Each end of a pallet truck's drive axle needs a mount for a wheel reducer. Dimensions are from the wheel's axis.

- Axle beam: a folded 3 mm steel channel, open at the top, 72 mm wide outside. Its underside is 34 mm below the axis and its top edges 13.5 mm above. The mount closes its end.
- Reducer: flange 60 mm square, with a pilot 50 mm in diameter and 8 mm long, and four M5 threads 12 mm deep on a 70 mm circle. It sits on the inner side, in the beam, and its output turns inside the pilot.
- Wheel: its hub begins 14 mm outward from the reducer's seat.
- Worst loads: 0.52 kN on the wheel, 34 mm outward from the seat, and 34 N m of drive torque.
- The floor is 62.5 mm below the axis.

Quantity: 400 a year.

A flat plate is enough: 8 mm S235, laser-cut, with its screw holes drilled in a jig. It measures 78 × 72 mm, which leaves 3 mm beyond the beam on each side and 2.5 mm below for a fillet weld. It rises 35.5 mm above the axis, past the reducer's flange.

The reducer is centred by its pilot in a 50.2 mm hole, so the four 5.5 mm screw holes only clamp. The torque puts 34 N m / 35 mm / 4 = 243 N on each screw, which is little for an M5.

The wheel sets the thickness. With 8 mm, the plate supports the pilot over its full length, and 6 mm remain to the hub. Button heads 2.75 mm high fit there with 3 mm to spare. A 12 mm plate would leave 2 mm, and the heads would touch the hub.

CAD program (build123d, mm):

```python
"""Axle end. The reducer sits on z = 0, with its pilot in the large hole; y is up."""

import math
from build123d import *

CLEARANCE = {3: 3.4, 4: 4.5, 5: 5.5, 6: 6.6, 8: 9}  # screw holes
LUG_T = 8
WHEEL_D = 125
AXLE_Z = WHEEL_D / 2
PILOT_D = 50
FLANGE_CIRCLE = 70
END_W = 78
END_Z0 = 26
END_Z1 = 98


def polar(radius, angle):
    return radius * math.cos(math.radians(angle)), radius * math.sin(math.radians(angle))


FLANGE_HOLES = [polar(FLANGE_CIRCLE / 2, 45 + 90 * k) for k in range(4)]


def outline(corners, r=0, inside=0):
    """A polygon with rounded corners, whichever way round it is listed; its hollow corners may have a radius of their own."""
    if sum(a[0] * b[1] - b[0] * a[1] for a, b in zip(corners, corners[1:] + corners[:1])) < 0:
        corners = corners[::-1]
    points = [Vector(*c) for c in corners]
    hollow = [b for a, b, c in zip(points[-1:] + points, points, points[1:] + points[:1]) if inside and (b - a).cross(c - b).Z < 0]
    with BuildSketch() as shape:
        Polygon(*corners, align=None)
        for radius, group in ((inside, hollow), (r, [p for p in points if p not in hollow])):
            if radius and group:
                fillet([shape.vertices().sort_by_distance(p)[0] for p in group], radius)
    return shape.sketch


def span(x0, x1, y0, y1, r=0):
    """A rectangle by its edges."""
    return outline([(x0, y0), (x1, y0), (x1, y1), (x0, y1)], r)


with BuildPart() as end:
    with BuildSketch():
        add(span(-END_W / 2, END_W / 2, END_Z0 - AXLE_Z, END_Z1 - AXLE_Z, 5))
        Circle(PILOT_D / 2 + 0.1, mode=Mode.SUBTRACT)
        with Locations(*FLANGE_HOLES):
            Circle(CLEARANCE[5] / 2, mode=Mode.SUBTRACT)
    extrude(amount=LUG_T)

result = end.part
```
